- Closes the front of a robot's round deck, round the foot of its column.
- Datum: top of the deck plate, on the robot's axis; front is −y. The plate is 8 mm thick.
- Fixing: 3.5 mm tapping screws, 19 mm long, from below through the plate at (±80, −181).
- Behind it, from a seam at y = −166, the deck shell goes on. Surfaces must run through: 217 mm radius at the lower edge, 17 mm below datum, then a shoulder up to 178 mm radius at 68 mm. The crease between wall and shoulder lies 9 mm below datum as far as 20° to either side of the front, 1 mm below at 30° and 18 mm above at 40°.
- Two 20 × 40 mm posts rise at (±45, −181), with a cable channel between them.
- In front, the column's cover passes 218 mm from the axis on the centre line.
- Load: knocks from chairs, wiping with detergent.
- 2,000 a year.

Neighbours set the outside, so the work lies in making this crescent mouldable and hiding its screws. It is white ABS with a 3 mm wall. The outer wall leans in by 2° as draft, and the crease under the shoulder is blended with an 8 mm radius.

Two bosses, 7.5 mm across, stand on the deck plate and grow into the shoulder. The screws come up from below and bite 11 mm deep, so none shows.

An opening about 127 mm wide is cut out of the top for both posts and the cable channel. It leaves at least 7 mm beside each post, and in the middle only a low hem at the front.

The seam face stops 0.2 mm short of y = −166 at the lower edge and leans away by 0.6°, so it draws from the mould and never presses on the shell behind.

CAD program (CadQuery, mm):

```python
"""Deck front. Here z counts from the floor; the datum, the top of the deck plate, is at z = 268."""

import math
import cadquery as cq

WALL = 3  # large shells and trays
DRAFT = 1
BOSS, PILOT = 7.5, 2.8  # for 3.5 tapping screws
CREASE_BLEND = 8
DECK_R, DECK_Z, DECK_DRAFT, DECK_EDGE = 217, 251, 2, 336
DECK_SHOULDER = [(178, 259), (178, 259), (178, 259), (178, 267), (178, 286), (178, 303), (178, 310), (178, 310), (178, 310)]
DECK_SEAM = -166
DECK_OPENING = (124, 47)  # for the uprights
TRAY_Z = 349
TRAY_RIB = 8
PLATFORM_TOP = TRAY_Z - TRAY_RIB
DECK_PLATE_Z = 260
DECK_PLATE_T = 8
DECK_PLATE_TOP = DECK_PLATE_Z + DECK_PLATE_T
UPRIGHT_Y = -181
BIG = 1000


def tan(angle):
    return math.tan(math.radians(angle))


def polar(radius, angle):
    """A place on the plan; the angle counts from the front toward +x."""
    return radius * math.sin(math.radians(angle)), -radius * math.cos(math.radians(angle))


CHIN_SCREWS = [(-80, -181), (80, -181)]


def turned(*points):
    """A solid of revolution about z, from (radius, z) points."""
    return cq.Workplane("XZ").polyline(points).close().revolve(360, (0, 0, 0), (0, 1, 0))


def boss(length, depth):
    """A boss for a tapping screw: its mouth is at z = 0, its root at z = length."""
    r, hole = BOSS / 2, PILOT / 2
    return turned((hole + 0.4, 0), (r, 0), (r + length * tan(0.6), length), (0, length), (0, depth), (hole - depth * tan(0.55), depth), (hole, 0.6))


def closed_curve(radii, z):
    """A smooth outline through radii that stand evenly round the plan; it starts at the back."""
    points = [cq.Vector(*polar(r, 180 + 360 * k / len(radii)), z) for k, r in enumerate(radii)]
    edge = cq.Edge.makeSpline(points, periodic=True, parameters=list(range(len(points) + 1)))
    return cq.Wire.assembleEdges([edge])


def all_round(rows):
    """A shoulder's rows from the back, round by the front, and back again."""
    return [rows[min(abs(k), len(rows) - 1)] for k in range(-18, 18)]


def shoulder(rows, top, wall_radius, bottom, inset):
    """The sloping shoulder of the deck: ruled from its top edge through its crease."""
    lines = [(r, (wall_radius(z) - r) / (top - z)) for r, z in all_round(rows)]
    levels = [closed_curve([r + slope * (top - z) - inset * math.hypot(1, slope) for r, slope in lines], z) for z in (bottom, top + 1)]
    return cq.Solid.makeLoft(levels, True)


def deck_radius(z):
    return DECK_R - (z - DECK_Z) * tan(DECK_DRAFT)


def deck_body(inset):
    low, top = DECK_Z - 1 - abs(inset), DECK_EDGE - inset
    return (
        turned((0, low), (deck_radius(low) - inset, low), (deck_radius(top) - inset, top), (0, top))
        .intersect(cq.Workplane(obj=shoulder(DECK_SHOULDER, DECK_EDGE, deck_radius, low - 1, inset)))
        # the edges between the shoulder and the wall under it
        .faces("%CONE")
        .edges("%BSPLINE")
        .fillet(CREASE_BLEND - inset)
    )


def seam_y(z):
    """The front moulding's side of the seam between the deck's two mouldings."""
    return DECK_SEAM - (0.2 + (z - DECK_Z) * tan(0.6))


# All that lies before the seam
high = PLATFORM_TOP + 10
deck_side = (
    cq.Workplane("YZ")
    .polyline([(seam_y(DECK_Z), DECK_Z), (-BIG, DECK_Z), (-BIG, high), (seam_y(high), high)])
    .close()
    .extrude(BIG / 2, both=True)
)

# The opening narrows downward
opening = (
    cq.Workplane("XY", origin=(0, UPRIGHT_Y, PLATFORM_TOP))
    .workplane(invert=True)
    .placeSketch(cq.Sketch().rect(DECK_OPENING[0] + 3, DECK_OPENING[1] + 1.5).vertices().fillet(4))
    .extrude(PLATFORM_TOP - DECK_PLATE_TOP, taper=DRAFT)
)

front = deck_body(0).intersect(deck_side).cut(opening).cut(deck_body(WALL))

boss_limit = deck_body(WALL / 2)
for x, y in CHIN_SCREWS:
    front = front.union(boss(40, 39).translate((x, y, DECK_PLATE_TOP)).intersect(boss_limit))

result = front
```
